The elbow drive of a robot arm must turn the forearm through one part on its left side, seen toward the wrist, with 12 N m rated and 27 N m at peak, 1,200 a year. From the elbow's axis, x toward the wrist and z up, the drive's face has three 3.97 mm pins, 2.5 mm high, on a 12 mm radius at 90°, 210° and 330°, and M3 threads midway between them; in the same plane the forearm's block starts at z 38 and steps out 4 mm at z 54, with M4 threads at x 20, 38 and 56 and 4 mm dowels, 4 mm high, at x 9 and 47, all at z 46. The drive's housing lies 1 mm lower and has a round-ended slot, 6 mm wide and 4.5 deep, on a 25.2 mm radius, 217.5° between end centres and centred upward at mid travel, for a stop just beyond 190°; a cap needs M2.5 threads at x ±19, z 0, and a shell leaves 4.8 mm of room, and 4.4 at z 54.

At peak each drive pin pushes with 27 / (3 × 0.012) = 750 N on about 1.9 mm of hole, which is 100 MPa. So the plate is 7075, milled in two set-ups, and 4 mm thick to stay under the shell. At the rated torque the three M3 screws carry it by friction: 3 × 3 kN × 0.15 × 12 mm = 16 N m.

It is a 65.4 mm disc round the axis that runs up into a straight edge over the block. That edge is at z 53.7, 0.3 mm below the block's step. At z 54 it would have no gap, and an error of 0.1 mm in either could keep the plate off its dowels. The dowels are 38 mm apart and take 27 / 0.038 = 710 N each. Their holes are 4.03 mm, so both go in at once.

The stop is a lug milled on the inner face, 24° long between its end centres, which leaves 193.5° of travel. It reaches 4.2 mm into the slot and is 5.2 mm wide; 27 N m presses on it with 1.07 kN, or 49 MPa. The M4 button heads are sunk 2.3 mm.

CAD program (CadQuery, mm):

```python
"""Drive fork plate. The origin is on the elbow's axis, in the arm's middle plane. z is up, but the wrist lies toward -x, so the brief's x has its sign changed here; the inner face is at y -33.5."""

import math
import cadquery as cq

LEAD = 0.3
FLOAT = 0.3
PIN_PLAY = 0.03  # at the free end of a planet pin or a dowel, so that all pins of a pattern go in at once
CLEAR = {3: 3.4, 4: 4.5}  # ISO 273 medium
SINK = 2.24  # ISO 10642 head, in diameters
PLANETS = 3
STOP_PLAY = 0.4  # at each side of a stop lug in its slot
MODULE, SUN, PLANET = 0.4, 12, 48
PIN = 4
SCREW, SCREW_R = 3, 12
DOWEL = 4
SEAT_Y = 32.5
STOP_R, STOP_WIDTH, STOP_DEPTH, STOP_ANGLE, STOP_HALF = 25.2, 6, 4.5, 90, 12  # a lug on the fork plate, a slot in the seat
FORK_Y, FORK_H, FORK_R, FORK_TOP = 33.5, 4, 33.5, 54
FORK_GAP = 0.3  # from the plate's straight edge up to the block's step, which would else keep the plate off its dowels
FORK_FRONT = (-76, FORK_TOP)
FORK_REAR = (4, FORK_TOP)
FORK_SCREWS, FORK_DOWELS = [(x, 46) for x in (-56, -38, -20)], [(x, 46) for x in (-47, -9)]
FORK_SEAT, FORK_COUNTERBORE = 1.7, 8  # under the plates' button heads
CAP_SCREW_X = 19


def polar(r, angle):
    return r * math.cos(math.radians(angle)), r * math.sin(math.radians(angle))


def spaced(count, first=0):
    return [first + 360 * k / count for k in range(count)]


def tangent(point, r, hand):
    """Where a line from the point touches a circle about the origin."""
    return polar(r, math.degrees(math.atan2(point[1], point[0]) + hand * math.acos(r / math.hypot(*point))))


def curved_slot(workplane, r, width, middle, half):
    """A round-ended outline on a circle about the origin."""
    inner, outer = r - width / 2, r + width / 2
    first, last = middle - half, middle + half

    def tip(angle, hand):
        (x, y), (dx, dy) = polar(r, angle), polar(width / 2, angle + hand * 90)
        return x + dx, y + dy

    return (
        workplane.moveTo(*polar(outer, first))
        .threePointArc(polar(outer, middle), polar(outer, last))
        .threePointArc(tip(last, 1), polar(inner, last))
        .threePointArc(polar(inner, middle), polar(inner, first))
        .threePointArc(tip(first, -1), polar(outer, first))
        .close()
    )


ORBIT = MODULE * (SUN + PLANET) / 2
FORK_OUT = FORK_Y + FORK_H
FORK_BOLTS = [polar(SCREW_R, a) for a in spaced(PLANETS, 150)]
CAP_SCREWS = [(-CAP_SCREW_X, 0), (CAP_SCREW_X, 0)]

inner_face = cq.Workplane("XZ", origin=(0, -FORK_Y, 0))
outer_face = cq.Workplane("XZ", origin=(0, -FORK_OUT, 0))
inward = cq.Workplane("ZX", origin=(0, -FORK_Y, 0))  # looks to +y; its points are (z, x)

# An outline that runs round the elbow's axis and on through the corners, from the front to the rear.
radius = FORK_R - 0.8
front_corner = (FORK_FRONT[0] + 1, FORK_TOP - FORK_GAP)
rear_corner = (FORK_REAR[0] - 1, FORK_TOP - FORK_GAP)
front, rear = tangent(front_corner, radius, 1), tangent(rear_corner, radius, -1)
plate = (
    inner_face.moveTo(*front)
    .lineTo(*front_corner)
    .lineTo(*rear_corner)
    .lineTo(*rear)
    .threePointArc((0, -radius), front)
    .close()
    .extrude(FORK_H)
)

# The lug on the inner face. Its ends have the slot's radius, and bear on their whole width.
lug_h = FORK_Y - SEAT_Y + STOP_DEPTH - FLOAT
ring = (
    cq.Workplane("XZ", origin=(0, -FORK_Y, 0))
    .circle(STOP_R + STOP_WIDTH / 2 - STOP_PLAY)
    .circle(STOP_R - STOP_WIDTH / 2 + STOP_PLAY)
    .extrude(-lug_h)
)
lug = curved_slot(
    cq.Workplane("XZ", origin=(0, -FORK_Y, 0)), STOP_R, STOP_WIDTH, STOP_ANGLE, STOP_HALF
).extrude(-lug_h).intersect(ring)
plate = plate.union(lug)

# Screw holes, from the outer face
plate = (
    plate.copyWorkplane(outer_face)
    .pushPoints(FORK_SCREWS)
    .cboreHole(CLEAR[4], FORK_COUNTERBORE, FORK_H - FORK_SEAT)
    .copyWorkplane(outer_face)
    .pushPoints(CAP_SCREWS)
    .hole(2.5)
    .copyWorkplane(outer_face)
    .pushPoints(FORK_BOLTS)
    .cskHole(CLEAR[SCREW], SINK * SCREW, 90)
)

# Holes for the planet pins and the dowels, with a lead at the inner face
plate = (
    plate.copyWorkplane(inward)
    .pushPoints([(z, x) for x, z in (polar(ORBIT, a) for a in spaced(PLANETS, 90))])
    .cskHole(PIN, PIN + 2 * LEAD, 90)
    .copyWorkplane(inward)
    .pushPoints([(z, x) for x, z in FORK_DOWELS])
    .cskHole(DOWEL + PIN_PLAY, DOWEL + PIN_PLAY + 2 * LEAD, 90)
)

result = plate
```
